Operators open this cap every few minutes, in wet gloves. It closes the filler of a drone's spray tank.

The neck has a 130 mm outside thread of 3 mm pitch, running 19 mm down from its rim to a collar of 139 mm diameter. On the rim lies a strainer's flange, 118 mm in diameter and 2 mm thick. Around it lies a soft sponge gasket, 119 x 126.5 mm and 3 mm thick, which should stay in the cap's care rather than slide about. The tank empties at up to 10 L/min, so the cap also holds a rubber breather valve made for an 8 mm hole in a 3 mm wall.

Expect splashes of farm chemicals, sun, and the odd drop on the ground. Keep the cap under 160 mm across. We make 300 a year.

Polypropylene resists the chemicals and survives a drop. The cap is made of a UV-stabilised grade, for sun turns the plain one brittle. Moulding gives the grip for nothing: 24 round ribs up the skirt bring the cap to 142 mm. The thread is another matter. An unscrewing mould doesn't pay at 300 a year, so the skirt is moulded with a plain bore of 126.8 mm and the 130 mm thread is cut on a lathe. That leaves 3 mm of wall outside it.

The cut stops 1.2 mm short of the floor. The narrow ring that remains fits round the 126.5 mm gasket and centres it. It doesn't hold it, though: with 0.3 mm of play, the sponge can drop out whenever the cap is off. So the gasket is glued to the cap's floor with cyanoacrylate, over a primer for polypropylene, once the thread is cut. One that wears or comes loose is scraped off, and a new one glued in the same way.

When a hand turns the cap down, its floor lands on the strainer's 2 mm flange. So the sponge is always squeezed from 3 to 2 mm, however strong the hand. The skirt then reaches 15 mm down the neck, about five turns of thread, and ends 4 mm above the collar. The floor is 3 mm thick with the breather's 8 mm hole in its middle.

The part in OpenSCAD (millimetres):

```openscad
// Filler cap, of UV-stabilised polypropylene.

$fn = 96;

FILLER_D = 130;
CAP_D = 142;
CAP_H = 20;
CAP_WALL = 3;
GASKET_SEAT = 1.2;  // the ring left here centres the gasket, which is glued to the floor over a primer
THREAD_STOCK = 3.2;

ROUND_FN = 360;  // facets of the large diameters
eps = 0.01;

// As moulded. The floor's inner face lies at z = 0, the skirt below it.
module screw_cap(thread_d, d, height, ribs) {
    skirt = thread_d + 2 * CAP_WALL;
    flare = 0.8;
    edge_r = 1;
    rib_d = 4.4;
    rib_h = height - 1.5;
    draft = atan(flare / 2 / height);
    edge_x = skirt / 2 - edge_r * tan((90 - draft) / 2);
    steps = 16;

    rotate_extrude($fn = ROUND_FN)
        polygon(concat(
            [[0, 0], [0, CAP_WALL]],
            [for (i = [0 : steps])
                let (a = 90 + (draft - 90) * i / steps)
                [edge_x + edge_r * cos(a), CAP_WALL - edge_r + edge_r * sin(a)]],
            [
                [(skirt + flare) / 2, CAP_WALL - height],
                [(thread_d - THREAD_STOCK + 0.35) / 2, CAP_WALL - height],
                [(thread_d - THREAD_STOCK) / 2, 0]
            ]
        ));

    for (k = [0 : ribs - 1])
        rotate([0, 0, 360 * k / ribs])
            translate([(d - rib_d) / 2, 0, CAP_WALL - height])
                cylinder(h = rib_h, r1 = rib_d / 2, r2 = rib_d / 2 - rib_h * tan(2));
}

module filler_cap_moulding() {
    difference() {
        screw_cap(FILLER_D, CAP_D, CAP_H, 24);
        translate([0, 0, -eps])
            cylinder(h = CAP_WALL + 2 * eps, d = 8);
    }
}

difference() {
    filler_cap_moulding();
    translate([0, 0, CAP_WALL - CAP_H - eps])
        cylinder(h = CAP_H - CAP_WALL - GASKET_SEAT + eps, d = FILLER_D, $fn = ROUND_FN);
}
```
